Design the rod that joins the two ball ends of a model car's steering link. The balls sit 62 mm apart at the nominal setting. The driver must be able to change this by 5 mm either way with the link in the car, without taking off either end, and must see which way to turn.

Each ball end is nylon with a plain, untapped hole, 2.6 mm across and 10.5 mm deep, meant for an M3 thread of either hand to form its own way in. The hole opens 16 mm from the ball's centre. There are no lock nuts.

The servo stalls at 0.95 Nm, push or pull, and the link's near ball sits 19.3 mm from the horn's axis. At neutral the horn leans 21.6 degrees from square to the link, toward the far ball, and it swings 60 degrees each way. The far ball moves straight along the link's neutral line. It runs in the open, in mud and spray. Plan for 20,000 a year.

To change the length in place, the rod has a right-hand M3 thread at one end and a left-hand one at the other. One turn then moves the balls by 1 mm.

The rod is 45 mm long. At 62 mm between balls, each end holds (45 - 62) / 2 + 16 = 7.5 mm of thread. Five millimetres longer leaves 5 mm, and five shorter takes 10 mm, still inside the 10.5 mm hole.

The load depends on the horn's swing. At 40 degrees toward the far ball, the link's line passes 6.7 mm from the horn's axis, and stall gives 950 / 6.7 = about 140 N. Farther on it climbs steeply: at 56 degrees horn and link are in line, and no rod can be sized for a stall there. Before the link is driven, the transmitter's end point on that side must be set to 40 degrees instead of 60. This costs the far ball only 1 mm of stroke.

With that end point the load is small: 140 N on the thread's 4.5 mm² core is 31 MPa. Low-carbon C10C is enough, and it suits cold heading and thread rolling, which waste no bar at this volume. Nickel plating protects it from spray.

For turning, the middle has a 5 mm collar, 5.2 mm long, with a 1.5 mm cross hole for a tommy bar. A shallow groove near one end of the collar marks the right-hand thread, so the driver knows which way shortens the link.

The part in CadQuery (millimetres):

```python
"""Turnbuckle. Along Z about its middle; right-hand thread below, left-hand above."""

import cadquery as cq

M3 = 3
ROD_L, ROD_PLAIN, ROD_STEP_D, ROD_STEP_L, ROD_COLLAR_D, ROD_COLLAR_L, TOMMY_D, ROD_EDGE = 45, 13, 3.6, 7.6, 5, 5.2, 1.5, 0.3
MARK_X = -1.7
MARK_W = 0.4
MARK_D = 4.6


def rod_half(thread_d):
    """Half of the turnbuckle's outline (radius, distance from its middle)."""
    collar, step, plain, end = (length / 2 for length in (ROD_COLLAR_L, ROD_STEP_L, ROD_PLAIN, ROD_L))
    return [(ROD_COLLAR_D / 2, collar - ROD_EDGE), (ROD_COLLAR_D / 2 - ROD_EDGE, collar), (ROD_STEP_D / 2, collar), (ROD_STEP_D / 2, step - ROD_EDGE),
            (M3 / 2, step + ROD_EDGE), (M3 / 2, plain), (thread_d / 2, plain + ROD_EDGE), (thread_d / 2, end - ROD_EDGE), (thread_d / 2 - ROD_EDGE, end), (0, end)]


half = rod_half(M3)
rod = (
    cq.Workplane("XZ")
    .polyline([(r, -z) for r, z in half[::-1]] + half)
    .close()
    .revolve(360, (0, 0), (0, 1))
)
mark = (
    cq.Workplane("XZ")
    .moveTo(MARK_D / 2 + 0.5, MARK_X)
    .rect(1, MARK_W)
    .revolve(360, (0, 0), (0, 1))
)
tommy = cq.Workplane("YZ").circle(TOMMY_D / 2).extrude(ROD_COLLAR_D, both=True)

result = rod.cut(mark).cut(tommy)
```
